Background: a picking arm's turret turns on a crossed-roller bearing, driven by a gearbox from below. The hub joins gearbox, bearing and turret.

Datum: top face of the fixed plate, z up, on the slew axis.
- Bearing inner ring: bore 55, outside 78, z -2 to 13, eight M5 threads on a 65 circle. The fixed outer ring begins at 80.2 diameter. Below the ring the fixed plate has an 80 mm hole, which the gearbox's pilot fills up to z = -12.
- Gearbox shaft: 20 mm, ends at z = 25, with a 6 mm key from z = -6 to 22. The shaft has a 25 mm collar up to z = -11.
- Turret plate: underside at z = 30, 15 thick, with a 40 mm hole in the middle and eight 5.5 holes on the 65 circle. The key lies midway between two holes.
- Torque: 100 N m peak, reversing.
- M5 screws enter from above the turret plate.
- Five a year, outdoors.

Three neighbours have to run on one axis, so the hub is turned, with its locating diameters true to the bore. A 54.97 spigot fills the bearing's bore down to z = -8, 3 clear of the gearbox collar. A 39.95 spigot, 5 high, centres the turret plate.

Between them a flange 17 thick rests on the inner ring and lifts the turret to z = 30. At 78 diameter it covers that ring and stays clear of the fixed one. Eight plain 5.5 holes let each screw clamp turret, hub and ring together.

The key decides the material. At a 10 mm radius 100 N m is 10 kN, on 2.5 by 22 mm of keyway side: 182 MPa, reversing. C45 stands that with margin, while aluminium would soon loosen. C45 rusts outdoors, so the hub is zinc-plated, with its fitted diameters held after plating. The 6 mm keyway runs right through, so it can be broached.

CAD program (CadQuery, mm):

```python
"""Slew hub."""

from math import cos, radians, sin
import cadquery as cq


def circle_of(d, count, start=0):
    """The places on a bolt circle."""
    return [(d / 2 * cos(radians(start + k * 360 / count)), d / 2 * sin(radians(start + k * 360 / count))) for k in range(count)]


CLEAR = {3: 3.4, 4: 4.5, 5: 5.5, 6: 6.6, 8: 9, 10: 11, 12: 13}
KEYS = {5: (5, 3, 2.3), 6: (6, 3.5, 2.8), 8: (7, 4, 3.3)}  # DIN 6885 by width: height, depth in the shaft and in the hub
LEAD_IN = 0.5
RING_BORE = 55
RING_T = 15
RING_SUNK = 2
RING_TOP = RING_T - RING_SUNK
RING_INNER = circle_of(65, 8, 22.5)
PLANET_SHAFT = 20
HUB_TOP = 30
HUB_SPIGOT = 40

JOINT_KEY = (6, 28)
BOTTOM, TOP = -8, HUB_TOP + 5
R_RING, R_FLANGE, R_SPIGOT, R_BORE = (RING_BORE - 0.03) / 2, 78 / 2, (HUB_SPIGOT - 0.05) / 2, PLANET_SHAFT / 2

# half section (radius, z), with a lead-in on each outside corner and at each mouth of the bore
SLEW_HUB = [
    (R_RING - LEAD_IN, BOTTOM),
    (R_RING, BOTTOM + LEAD_IN),
    (R_RING, RING_TOP),
    (R_FLANGE - LEAD_IN, RING_TOP),
    (R_FLANGE, RING_TOP + LEAD_IN),
    (R_FLANGE, HUB_TOP - LEAD_IN),
    (R_FLANGE - LEAD_IN, HUB_TOP),
    (R_SPIGOT, HUB_TOP),
    (R_SPIGOT, TOP - LEAD_IN),
    (R_SPIGOT - LEAD_IN, TOP),
    (R_BORE + LEAD_IN, TOP),
    (R_BORE, TOP - LEAD_IN),
    (R_BORE, BOTTOM + LEAD_IN),
    (R_BORE + LEAD_IN, BOTTOM),
]

hub = cq.Workplane("XZ").polyline(SLEW_HUB).close().revolve(360, (0, 0), (0, 1))

# bolt holes through the flange
holes = cq.Workplane("XY").pushPoints(RING_INNER).circle(CLEAR[5] / 2).extrude(TOP)

# the hub's keyway on +x, to DIN 6885
keyway = (
    cq.Workplane("XY", origin=(0, 0, BOTTOM))
    .box(R_BORE + KEYS[JOINT_KEY[0]][2], JOINT_KEY[0], TOP - BOTTOM, centered=(False, True, False))
)

result = hub.cut(holes).cut(keyway)
```
